Where a motor's power cable meets its frame, a cover must keep out water jets and stop pull or twist from reaching the cores. Lengths count from the cover's centre, the cable leaving toward minus; heights count from the flat seat, and 20 mm is the most allowed. The 7.5 mm cable runs 4.6 mm above the seat. Crimped on it at -7.5 mm is a hexagonal ferrule, 5 mm long and 9.2 mm across flats, one flat on the seat. A rubber grommet, 10.4 mm wide with an arched top, has a 2.2 mm groove that starts at -16 mm. Wires emerge from a bush at 9 mm, 7.8 mm long and 16.8 mm wide, and an earth screw stands at 5 mm, 12.2 mm aside. M3 threads, 4 mm deep, lie at -3.5 mm, 16 mm either side. A 1.6 mm gasket should be squeezed to 1.3 mm. One per motor makes 30,000 a year.

The cover is a small box with a cable clamp inside, so one moulding in glass-filled PBT does both jobs. It is 32 x 39 mm at the rim, enough to enclose bush, earth screw and ferrule. It tops out at 13.3 mm above the seat.

The walls are 2 mm and fit the grommet's groove. The arch in the front wall is 0.35 mm tighter than the grommet all round, which makes the seal.

Inside, four walls 1.4 mm thick form a cradle of 5.2 x 10.8 mm round the ferrule. They stop it lengthwise, so a pull goes into the cover and its screws. A rib from the roof meets the ferrule's upper flat and keeps the lower one on the seat, so the cable cannot twist.

The screws sit in recesses, 5.5 mm above the rim. Under each, a 5.2 mm stop stands 1.3 mm below the rim and sets the gasket's squeeze. The mould parts at the rim, and the core forms room, cradle and arch.

The part in CadQuery (millimetres):

```python
"""Lead cover. Origin in the middle of its rim, 1.3 above the seat; the lead leaves along -x.

Names that end in _X count from the motor's axis, those in _Z from its mounting face.
"""

import math
import cadquery as cq

NOTCH_W = 6.5  # the recesses round the screw heads are 0.3 narrower
CLEAR = {2: 2.4, 2.5: 2.9, 3: 3.4}
PAD_X = 29.7  # milled seat of the lead cover
MOULD_DRAFT = 0.6
COVER_Z, COVER_L, COVER_W, COVER_H, COVER_X = 78, 32, 39, 12, 31
COVER_SKIRT, COVER_TOP_W, COVER_BEVEL, COVER_R, COVER_WALL = 5.5, 33, 8.5, 1, 2
COVER_SCREW_Z, COVER_SCREW_Y, COVER_BOSS_W = 74.5, 16, 9.8
COVER_STOP_D = 5.2
POWER_LEAD_D, POWER_LEAD_X = 7.5, 34.3
GROMMET_W = 10.4
SQUEEZE = 0.35
POWER_FERRULE_Z = 70.5
POWER_FERRULE_L = 5
POWER_FERRULE_AF = 2 * (POWER_LEAD_X - PAD_X)  # one flat lies on the frame
CRADLE_W, CRADLE_T, CRADLE_PLAY = 10.8, 1.4, 0.2  # holds that ferrule in the cover


def tan(angle):
    return math.tan(math.radians(angle))


def rounded(length, width, radius):
    """A rectangle with round corners."""
    return cq.Sketch().rect(length, width).vertices().fillet(radius)


def notches(places, width):
    """Slots with a round end at each place, open towards the cover's sides and widening upwards."""
    centres = [(x, y + math.copysign(width, y)) for x, y in places]
    return cq.Workplane().pushPoints(centres).slot2D(3 * width, width, 90).extrude(COVER_H, taper=-1)


COVER_SCREWS = [(COVER_SCREW_Z - COVER_Z, way * COVER_SCREW_Y) for way in (1, -1)]


def cover_body(inset):
    """The lead cover's outside, or with an inset the room in it."""
    lean, length, width = 2 * COVER_SKIRT * tan(1), COVER_L - 2 * inset, COVER_W - 2 * inset
    rim = rounded(length, width, COVER_R)
    skirt = rounded(length - lean, width - lean, COVER_R)
    top = rounded(length - COVER_BEVEL - 2 * lean + inset / 2, COVER_TOP_W - 1.5 * inset, COVER_R)
    return (
        cq.Workplane()
        .placeSketch(
            rim,
            skirt.moved(cq.Location(cq.Vector(0, 0, COVER_SKIRT - inset / 2))),
            top.moved(cq.Location(cq.Vector(lean - COVER_BEVEL / 2 + inset / 4, 0, COVER_H - inset))),
        )
        .loft(ruled=True)
    )


def grommet_outline(grow, x=0):
    """The grommet's arch across the lead, standing on the frame; in the cover's coordinates."""
    radius, foot, middle = GROMMET_W / 2 + grow, PAD_X - COVER_X, POWER_LEAD_X - COVER_X
    return (
        cq.Workplane("YZ", origin=(x, 0, 0))
        .moveTo(-radius, foot)
        .lineTo(-radius, middle)
        .threePointArc((0, middle + radius), (radius, middle))
        .lineTo(radius, foot)
        .close()
    )


def grommet_notch():
    """The arch in the cover's front wall, a little tighter than the grommet."""
    return grommet_outline(-SQUEEZE, -COVER_L / 2 - 1).extrude(COVER_WALL + 2)


def cradle():
    """Four walls round the power ferrule, with an arch for the sleeve, and a rib that holds the ferrule's flat on the frame."""
    length, roof = POWER_FERRULE_L + CRADLE_PLAY, COVER_H - COVER_WALL
    rib_z = PAD_X + POWER_FERRULE_AF - COVER_X
    room = cq.Workplane().rect(length, CRADLE_W).extrude(roof, taper=MOULD_DRAFT)
    arch = grommet_outline((POWER_LEAD_D + CRADLE_PLAY - GROMMET_W) / 2).extrude(length, both=True)
    rib = cq.Workplane(origin=(0, 0, rib_z)).rect(CRADLE_T, CRADLE_W).extrude(roof - rib_z)
    return (
        cq.Workplane()
        .placeSketch(rounded(length + 2 * CRADLE_T, CRADLE_W + 2 * CRADLE_T, CRADLE_T))
        .extrude(roof, taper=-MOULD_DRAFT)
        .cut(room)
        .cut(arch)
        .union(rib)
    )


# stops that stand on the frame and set the gasket's squeeze
stops = cq.Workplane().pushPoints(COVER_SCREWS).circle(COVER_STOP_D / 2).extrude(PAD_X - COVER_X)
holes = cq.Workplane().pushPoints(COVER_SCREWS).circle(CLEAR[3] / 2).extrude(2 * COVER_H, both=True)

cover = (
    cover_body(0)
    .cut(cover_body(COVER_WALL).cut(notches(COVER_SCREWS, COVER_BOSS_W)))
    .cut(notches(COVER_SCREWS, NOTCH_W - 0.3).translate((0, 0, COVER_SKIRT)))
    .union(stops)
    .cut(holes)
    .cut(grommet_notch())
    .union(cradle().translate((POWER_FERRULE_Z - COVER_Z, 0, 0)))
)

result = cover
```
